Two lamps on a circuit board behind a drive must show at the front of the drive's carrier; this piece brings their light forward. Datum is the middle of the carrier's underside at the housing's front edge, with x right, y back and z up, in mm. The lamps sit on a board face at y 106.4, at z 9.6 and 13. The front windows are 2.2 high and reach from x −38.3 to −36.3, at z 5.5 and 10.3, and open at y −21. Between them the carrier offers a side groove from x −38.7 to −37, z 8.2 to 14.4, ending at y 104.45; in front of y −4.6 it widens down to z 3.8. The two signals must stay distinguishable. It carries no load but moves with the carrier past a steel wall. 100,000 a year.

The light has to travel 125 mm and drop by up to 4.1 mm on the way. Clear polycarbonate in a polished mould does this in one shot.

Both pipes are 2 mm high and 1.2 mm thick, so they lie inside the 1.7 mm groove, clear of the wall outside. Three small rungs join them into a flat ladder, which is one piece to mould and fit instead of two loose rods. The rungs are only 2 mm long, which limits the light that crosses over. The groove is open at the side, so a dot of glue on each rung holds the ladder to the groove's floor; the pipes themselves stay free of glue, which would let light out.

The drop is spread from y −15 to −6. The steeper pipe slopes by 24°, so a ray along its axis meets the wall at about 66° from the normal. Polycarbonate reflects everything beyond 39°, so that ray stays inside. The rear ends stop about 2 mm short of the board, which leaves room for the lamps.

CAD program (FreeCAD, mm):

```python
"""Light pipe."""

import FreeCAD as App
import Part
from FreeCAD import Vector

DRIVE = (69.85, 100.45, 15)
DRIVE_Y = -0.5
DRIVE_END = DRIVE_Y + DRIVE[1]
NOSE_Y = -21
RAIL_END = DRIVE_END + 4.5
PIPE_X, LAMPS = -37.6, [(5.5, 9.6), (10.3, 13)]  # height of each light pipe at the nose and along the rail

pipes = []
for front, rear in LAMPS:
    run = [(NOSE_Y + 0.1, front), (-15, front), (-6, rear), (RAIL_END - 0.2, rear)]
    outline = [(y, z - 1) for y, z in run] + [(y, z + 1) for y, z in run[::-1]]
    points = [Vector(PIPE_X - 0.6, y, z) for y, z in outline]
    face = Part.Face(Part.makePolygon(points + points[:1]))
    pipes.append(face.extrude(Vector(1.2, 0, 0)))

bridge_z = (LAMPS[0][1] + LAMPS[1][1]) / 2
bridges = [
    Part.makeBox(1.2, 2, 2, Vector(PIPE_X - 0.6, y - 1, bridge_z - 1))
    for y in (0, 45, 88)
]

result = pipes[0].multiFuse(pipes[1:] + bridges).removeSplitter()
Part.show(result)
```
